- Connects the end of a thin arm tube to a flat bracket. One at each end of the tube, 40 a year.
- Datum: bracket face, z = 0; z runs along the tube.
- Bracket: 3 or 4 mm sheet with four 3.4 mm holes on an 18 mm circle at 45°. M3 × 8 screws come through it from behind.
- Tube: end turned to 19.6 mm over 15 mm, seated at z = 10. A 3 mm hole crosses it 7 mm from its end, for a spring pin 24 mm long.
- Load: 2 N m of bending at the worse end, 10.6 N m at motor stall. The joint must not work loose or turn.
- The elbow's bracket is 32 mm wide. The wrist's is 34 by 31.5 mm, and one of its long edges is a bend that starts 10.25 mm from the tube's axis.

The part is round apart from its holes, so it is turned from 6061 bar, bored and parted off. Threads and pin hole follow in jigs, and it is anodised black.

The tube is glued into a bore of 19.7 mm, 14 mm deep. That leaves 0.05 mm all round for the adhesive, and a chamfer leads the tube in. The spring pin crosses both at z = 17, halfway down the bore, and holds the tube should the glue fail.

The outside is 27 mm. That gives a 3.65 mm wall round the tube, stays within both brackets, and hides the 24 mm pin inside. At the wrist its rim overhangs the bend by 3.25 mm, but the screw heads reach only 9.1 mm that way, so all four still clamp on flat sheet.

The floor is 10 mm thick. Its M3 threads are 6 mm deep, with tap drills to 7.5 mm, so they never break into the tube's seat. Screws of 8 mm reach 4 or 5 mm into them. An 8 mm hole runs through the floor.

CAD program (CadQuery, mm):

```python
"""Tube socket."""

import math
import cadquery as cq

PITCH = {2: 0.4, 2.5: 0.45, 3: 0.5, 4: 0.7, 5: 0.8, 6: 1}
LEAD_IN = 0.5


def polar(radius, angle):
    return radius * math.cos(math.radians(angle)), radius * math.sin(math.radians(angle))


def circle_of(diameter, count, start=0):
    return [polar(diameter / 2, start + k * 360 / count) for k in range(count)]


GLUE_LINE = 0.1
TUBE_END_D = 19.6
SOCKET_D = 27
SOCKET_L = 24
SOCKET_FLOOR = 10
SOCKET_HOLE = 8
SOCKET_THREAD = 6
CROSS_PIN = 3
SOCKET_SCREWS = circle_of(18, 4, 45)
SOCKET_PIN = (SOCKET_L + SOCKET_FLOOR) / 2


def tapped(places, d, depth):
    """A blind thread, with its tap drill three pitches deeper."""
    thread = places.circle(d / 2).extrude(depth)
    drill = places.circle((d - PITCH[d]) / 2).extrude(depth + 3 * PITCH[d])
    return thread.union(drill)


socket = (
    cq.Workplane("XY")
    .circle(SOCKET_D / 2)
    .extrude(SOCKET_L)
    .faces(">Z")
    .workplane()
    .hole(TUBE_END_D + GLUE_LINE, SOCKET_L - SOCKET_FLOOR)
    .faces(">Z")
    .edges()
    .chamfer(LEAD_IN)
    .faces(">Z")
    .workplane()
    .hole(SOCKET_HOLE)
)

screws = tapped(cq.Workplane("XY").pushPoints(SOCKET_SCREWS), 3, SOCKET_THREAD)
pin = (
    cq.Workplane("XZ", origin=(0, 0, SOCKET_PIN))
    .circle(CROSS_PIN / 2)
    .extrude(SOCKET_D / 2, both=True)
)

result = socket.cut(screws).cut(pin)
```
